We need the sliding clip that holds a rail-mounted device on a 35 mm rail: 400,000 a year, indoors, in a flame-retardant housing.

Measure down from the middle of the housing's 35.3 mm rail recess and back from the rail's front face. The rail's lower edge is at 17.4 mm and its lip is 1 mm thick. The housing has a pocket from 19.2 to 33.5 mm down, 24 mm wide and 4 mm deep. Behind it a slot 10.3 mm wide opens to the back, which lies at 5.5 mm. The slot leads up to the rail, and above the pocket it is 0.1 to 5.5 mm back. Downward it runs out past the housing's end at 40 mm, where it is only 3.1 to 5.5 mm back.

A 3 mm coil spring stands on the pocket's lower end, 1.7 mm back, and is 12.3 mm long. It pushes the clip up with about 6 N on the rail, rising to 12 N. The clip must snap on when the device is pushed home, and be pulled down at least 2 mm with a screwdriver.

The clip must slide, stay in its slot and catch the lip by itself. I mould it in PA6-GF30 V0, which suits the housing's fire class and the small spring load.

The body is 10 mm wide in the 10.3 mm slot. Wings 14 mm wide run inside the pocket, so the clip cannot drop out backward; they also end its travel after 2.6 mm. A shoulder presses on the rail's edge, and the nose reaches 1.55 mm past it behind the lip, so full travel frees the rail. The nose's back is a ramp, 2.8 mm over 3.5 mm, which pushes the clip down as the device goes on.

A tray 3.4 mm wide holds the spring. The tail is 2.2 mm thick to pass the shallow part of the slot and ends 46.9 mm down. There a 2.5 × 6.4 mm slot, clear of the housing, takes the screwdriver.

CAD program (OpenSCAD, mm):

```openscad
// Rail clip. x runs up from a point 15.9 mm below the middle of the rail recess,
// z runs forward from the rail's front face, so what lies back is negative.

$fn = 96;

WALL = 1.5;
PLAY = 0.15;
BACK = -5.5;
// foot for an IEC 60715 TH35 rail
RAIL = 17.65;
RAIL_SLOT = 1.3;
HOOK = 15.9;
CLIP_L = 31;
CLIP_W = 10;
CLIP_TRAVEL = 2.6;
CLIP_SEAT = -33.5;
CLIP_SPRING = 12.3;
eps = 0.01;

stop = HOOK - RAIL - WALL - 0.1;
rear = HOOK + CLIP_SEAT + CLIP_TRAVEL;
seat = HOOK + CLIP_SEAT + CLIP_SPRING;

module rect(x0, x1, y0, y1) {
    polygon([[x0, y0], [x1, y0], [x1, y1], [x0, y1]]);
}

module prism(z0, z1) {
    translate([0, 0, z0])
        linear_extrude(height = z1 - z0)
            children();
}

module profile() {
    polygon([
        [0.4, -RAIL_SLOT], [0.4, -2], [-2.4, BACK], [-CLIP_L, BACK],
        [-CLIP_L, -3.3], [seat, -3.3], [seat, -0.3],
        [-1.15, -0.3], [-1.15, -RAIL_SLOT]  // its shoulder presses on the rail's edge
    ]);
}

difference() {
    union() {
        rotate([90, 0, 0])
            linear_extrude(height = CLIP_W, center = true)
                profile();

        // wings
        prism(BACK + WALL + PLAY, -2.6)
            rect(rear, stop, -7, 7);
        prism(BACK + WALL + PLAY, -PLAY)
            rect(rear, stop, -3.2, 3.2);
    }

    // spring tray
    prism(-3.3, eps)
        rect(rear - eps, seat, -1.7, 1.7);

    // screwdriver slot
    prism(BACK - eps, eps)
        offset(r = 0.8) offset(delta = -0.8)
            rect(2 - CLIP_L, 4.5 - CLIP_L, -3.2, 3.2);
}
```
